Foot for the mist mast of a spraying robot, on the roof of its ABS tank. It holds the mast upright and joins it to the mist duct that comes up through the tank. Condensate must run back down the duct.

Datum: the roof's upper face, on the mast's axis.

- Mast: 66 mm square tube, corner radius 22, wall 2, pushed in from above by the customer without tools or glue.
- Roof: 3.5 thick, with a square hole of 71.8, corner radius 24.5.
- Duct: 58 mm outside, 53 bore at its top end, z -12.5; both widen downward by 1° a side.
- Covers around it leave an opening 111 square, corner radius 32, up to z 3.
- Load: a sideways push of 10 N on the mast's head at z 505.
- Wet with disinfectant inside, wiped outside.

1,000 a year.

A push-in mast needs a deep socket. With 40 mm of depth, 10 N at the head, 475 above the socket's mouth, becomes 10 × 475 / 40 = 119 N at the socket's bottom, which 2.5 mm ABS walls take easily.

The socket is 66.2 at the bottom and widens upward by its draft, so the mast slips in. Eight crush ribs, two on each flat, bite 0.25 at the bottom and are clear at the top; they take up the tube's tolerance without glue.

Below the socket's floor a ring 8 deep, 58.15 in bore at its top and widening downward as the duct does, fits over the duct with room for cement. The floor's 53 hole matches the duct's bore, and condensate runs down it.

Outside, a hollow skirt spreads the load onto the roof. Its foot is solvent-cemented there, since 10 N at z 505 would tip a loose one. It is 110 square at the foot, which fits the covers' opening, and 80 at the top. Socket, ring and skirt come out of one mould, all drawn along the mast's axis.

CAD program (CadQuery, mm):

```python
"""Collar, the mast's foot. Z is the mast's axis, and the roof's upper face lies at z = 744.5."""

import math
import cadquery as cq

WALL, THIN_WALL, DRAFT = 3, 2.5, 1
SLOPE = math.tan(math.radians(DRAFT))
RECESS_Z = 744.5
COLLAR_W, COLLAR_TOP_W, COLLAR_R, COLLAR_Z1 = 110, 80, 32, 775
MAST_W = 66
MAST_R = 22
MAST_Z0 = COLLAR_Z1 - 40
SLIP, RIB_D, RIB_BITE, CEMENT_GAP = 0.2, 2, 0.25, 0.15  # push fits slip in, and crush ribs grip
DUCT_R = 29
DUCT_Z0 = 589


def rod(r0, r1, z0, z1):
    """Round boss or hole, with radius r0 at z0 and r1 at z1."""
    return cq.Solid.makeCone(r0, r1, z1 - z0, cq.Vector(0, 0, z0), cq.Vector(0, 0, 1))


def rounded_loft(rows):
    """Straight-sided loft through rounded squares, given as (z, width, corner radius)."""
    sections = [
        cq.Sketch().rect(w, w).vertices().fillet(r).moved(cq.Location(cq.Vector(0, 0, z)))
        for z, w, r in rows
    ]
    return cq.Workplane("XY").placeSketch(*sections).loft(ruled=True)


def pad(w, z0, z1, r, draft):
    """Square pad or pocket, w across at z0; with draft it narrows toward z1."""
    lean = (z1 - z0) * math.tan(math.radians(draft))
    return rounded_loft([(z0, w, r), (z1, w - 2 * lean, r - lean)])


SOCKET_W = MAST_W + 2 * THIN_WALL
COVER_TOP = RECESS_Z + WALL


def collar_form(inset):
    foot_z = COVER_TOP + 5
    rows = [
        (RECESS_Z, COLLAR_W, COLLAR_R),
        (foot_z - inset / 3, COLLAR_W - 0.6, COLLAR_R),
        (COLLAR_Z1 - inset, COLLAR_TOP_W + inset, MAST_R + 5),
    ]
    return rounded_loft([(z, w - 2 * inset, r - inset) for z, w, r in rows])


DUCT_Z1, DUCT_LAP = MAST_Z0 - THIN_WALL, 8
DUCT_TOP_R = DUCT_R - (DUCT_Z1 - DUCT_Z0) * SLOPE


def rib_spots(width):
    """Two crush ribs on each flat of a square."""
    flats = [(side * width / 2, y) for side in (-1, 1) for y in (-8, 8)]
    return flats + [(y, x) for x, y in flats]


rib_z1 = COLLAR_Z1 - 2
rib_top_r = RIB_D / 2 - (rib_z1 - MAST_Z0) * math.tan(math.radians(0.55))
rib = rod(RIB_D / 2, rib_top_r, MAST_Z0, rib_z1)
ribs = (
    cq.Workplane("XY")
    .pushPoints(rib_spots(MAST_W + RIB_D - 2 * RIB_BITE))
    .eachpoint(lambda loc: rib.moved(loc))
)

# socket for the duct
lap_z0 = DUCT_Z1 - DUCT_LAP
lap_lean = DUCT_LAP * SLOPE
socket_r = DUCT_TOP_R + 9.2 / 2
bore_r = DUCT_TOP_R + THIN_WALL + CEMENT_GAP / 2
duct_socket = rod(socket_r, socket_r + lap_lean, lap_z0, DUCT_Z1)
duct_bore = rod(bore_r + lap_lean, bore_r, lap_z0, DUCT_Z1)
duct_hole = (
    cq.Workplane("XY", origin=(0, 0, DUCT_Z1))
    .circle(DUCT_TOP_R)
    .extrude(MAST_Z0 - DUCT_Z1)
)

result = (
    collar_form(0)
    .cut(collar_form(THIN_WALL))
    .union(pad(SOCKET_W, DUCT_Z1, COLLAR_Z1 - 1, r=MAST_R + THIN_WALL, draft=-0.6))
    .cut(pad(MAST_W + SLIP, MAST_Z0, COLLAR_Z1, r=MAST_R, draft=-0.6))
    .union(ribs)
    .union(cq.Workplane(obj=duct_socket))
    .cut(cq.Workplane(obj=duct_bore))
    .cut(duct_hole)
)
```
